One small piece, used sixteen times in a walking toy, closes the ends of its straw pins and axles and also serves as its feet.

- Straws: 6.0 mm outside, 5.5 mm bore.
- On a pin, up to two rings run over the first 8.4 mm of straw. Their bore is 6.4 mm, opening to 7.0 mm at the face. They should have about 0.3 mm of play, and the piece must keep them on.
- Inside the pin, it must reach 10.0 mm from the straw's end, at 5.2 mm in diameter, and may only narrow beyond: a collar pressed on over the straw dents the bore to 5.2 mm with its teeth, and stops there.
- As a foot it meets a smooth floor and takes 4 N or more sideways.
- It must hold 2 N of pull when the toy is lifted, go in by hand and come out again. No glue.
- 2,400 a year.

The rings ask for 0.3 mm of play in a 6.4 mm bore, so the straw must measure 6.1 mm there. A 5.6 mm stem stretches it to that, and also keeps the thin wall round under load.

A single barb of 5.75 mm near the tip holds the stem in. Beyond it the stem tapers to 5.2 mm at 10.0 mm, with a short lead-in after that. The flange is 9 mm across and 1 mm thick, wide enough to cover the rings' 7.0 mm mouths and to stand on. A 2.5 mm hole runs through the middle.

It prints standing on its flange, so the stem comes out round and needs no support. The layers then cross the stem, its weak way, but 2 N over the 17 mm² left at the barb's root is only about 0.1 MPa. A foot's 4 N sideways asks more: the floor is 9.6 mm from that root, so it bends it with 38 N·mm at most, even without the straw's help. On a section modulus of 13.5 mm³ that is about 3 MPa, and printed PETG bears 20 or more across its layers. PETG is tough enough for repeated fitting.

The part in FreeCAD (millimetres):

```python
"""Cap. Closes a pin or an axle, and is the foot of a leg. The straw's end lies at z = 0."""

import FreeCAD as App
import Part
from FreeCAD import Vector

STRAW_D = 6
STRAW_WALL = 0.25
STRAW_BORE = STRAW_D - 2 * STRAW_WALL
PEG_D = STRAW_BORE + 0.1  # it stretches the straw's cut end 1.8%
BARB_D = STRAW_BORE + 0.25  # 4.5% at a crest only, half of where PP yields; a peg 0.15 small still grips a bore 0.05 large
BARB_H = 0.25  # of its square back, behind which the straw closes in
BARB_LAND = 0.4  # two layers of 0.2, so that the crest prints to size
BARB_RAMP = 1
BARB_RELIEF = 0.8
RING_D = 9
RING_W = 4
LEAD_IN = 0.3
END_PLAY = 0.2  # between the rings on a pin
RIB_D = STRAW_D - 0.3  # over the crests of the collar's teeth, which dent the straw
RIB_L = 1.2  # of a crest
TIP_D = RIB_D - 2 * STRAW_WALL  # the dent can't pass a peg's tip, which so stops a collar
FLANGE_T = 1
CORE_HOLE = 2.5
INNER_Y = 31.5
LAYER = RING_W + END_PLAY
OUTER_Y = INNER_Y + LAYER
COLLAR_Y = INNER_Y - LAYER
CAP_SEAT = RING_W / 2 + END_PLAY  # from the last ring's middle to the straw's end
STEM_L = OUTER_Y + CAP_SEAT - COLLAR_Y - RIB_L / 2  # a cap's stem runs under both rings, up to the collar's teeth


def round_peg(length, first_barb=None, gain=0):
    """A peg along z, from the straw's end at z = 0, with a barb near its tip and, if given, another at first_barb."""
    shank, crest, tip = (PEG_D + gain) / 2, (BARB_D + gain) / 2, TIP_D / 2
    root = crest - BARB_H
    last_barb = length - BARB_RAMP - BARB_LAND
    backs = [first_barb, last_barb] if first_barb else [last_barb]
    outline = [(0, 0), (shank, 0), (shank, backs[0] - BARB_RELIEF)]
    for z in backs:
        outline += [(root, z), (crest, z), (crest, z + BARB_LAND), (tip if z == last_barb else root, z + BARB_LAND + BARB_RAMP)]
    outline += [(tip - LEAD_IN, length + LEAD_IN), (0, length + LEAD_IN), (0, 0)]
    profile = Part.Face(Part.makePolygon([Vector(x, 0, z) for x, z in outline]))
    return profile.revolve(Vector(0, 0, 0), Vector(0, 0, 1), 360)


stem = round_peg(STEM_L)
cap = Part.makeCylinder(RING_D / 2, FLANGE_T, Vector(0, 0, -FLANGE_T))
cap = cap.fuse(stem).removeSplitter()
cap = cap.cut(Part.makeCylinder(CORE_HOLE / 2, STEM_L + FLANGE_T + 2, Vector(0, 0, -FLANGE_T - 1)))
hole_rim = [
    e for e in cap.Edges
    if isinstance(e.Curve, Part.Circle)
    and abs(e.Curve.Center.z + FLANGE_T) < 1e-4
    and abs(e.Curve.Radius - CORE_HOLE / 2) < 1e-4
]
cap = cap.makeChamfer(LEAD_IN, hole_rim)

result = cap
Part.show(result)
```
